Design the stiff base of an upholstered forearm pad for a walking trainer.

With its cover on, the pad measures 170 × 90 mm in plan, with corners of 20 mm radius. The cover is 1 mm thick, runs down over the sides of your part, and is glued there. Moulded foam is glued on top. Below, the pad rests on a steel plate of 150 × 76 × 3 mm, centred under it. Four countersunk 4 × 12 mm wood screws come up through that plate, 110 mm apart lengthwise and 52 mm across, with their heads flush. The upholstery gets replaced when worn, so the screws must hold more than once.

A forearm can load the pad with 662 N. Count on 300 a year.

The base has to hold glue on its top and sides and wood screws from below, and that points to plywood: it needs no inserts, and its crossed plies resist splitting near the edge.

In plan it is the finished pad less the cover, 168 × 88 mm with 19 mm corners. The screws are 12 mm long and lose 3 mm in the steel plate, so 9 mm go into the wood. A 12 mm board leaves 3 mm over the tips and keeps them out of the foam. The same thickness gives the cover a 12 mm edge to be glued to.

Four pilot holes of 2.8 mm, at 110 × 52 mm, guide the 4 mm screws and keep the plies from lifting. Since the steel plate backs all but the outer 6 to 9 mm, the board hardly bends under the arm. The outline is cut by laser from flat sheet, and the holes follow in a jig. The laser chars the edge, and glue holds poorly on char, so the sides are sanded back to clean wood before the cover is glued on.

The model, in OpenSCAD:

```openscad
// Pad board.

$fn = 96;

PAD_L = 170;
PAD_W = 90;
PAD_R = 20;
PAD_BOARD_T = 12;
PAD_SCREWS = [110, 52];
PAD_SCREW_D = 2.8;
COVER_T = 1;
EPS = 0.01;


module rounded_rectangle(l, w, r) {
    offset(r)
        square([l - 2 * r, w - 2 * r], center = true);
}


// A flat piece, half on each side of z = 0.
module plate(thickness) {
    linear_extrude(thickness, center = true)
        children();
}


module grid(dx, dy) {
    for (i = [-1, 1], j = [-1, 1])
        translate([i * dx / 2, j * dy / 2])
            children();
}


module pad_board() {
    difference() {
        plate(PAD_BOARD_T)
            rounded_rectangle(PAD_L - 2 * COVER_T, PAD_W - 2 * COVER_T, PAD_R - COVER_T);
        grid(PAD_SCREWS[0], PAD_SCREWS[1])
            cylinder(d = PAD_SCREW_D, h = PAD_BOARD_T + 2 * EPS, center = true);
    }
}


pad_board();
```
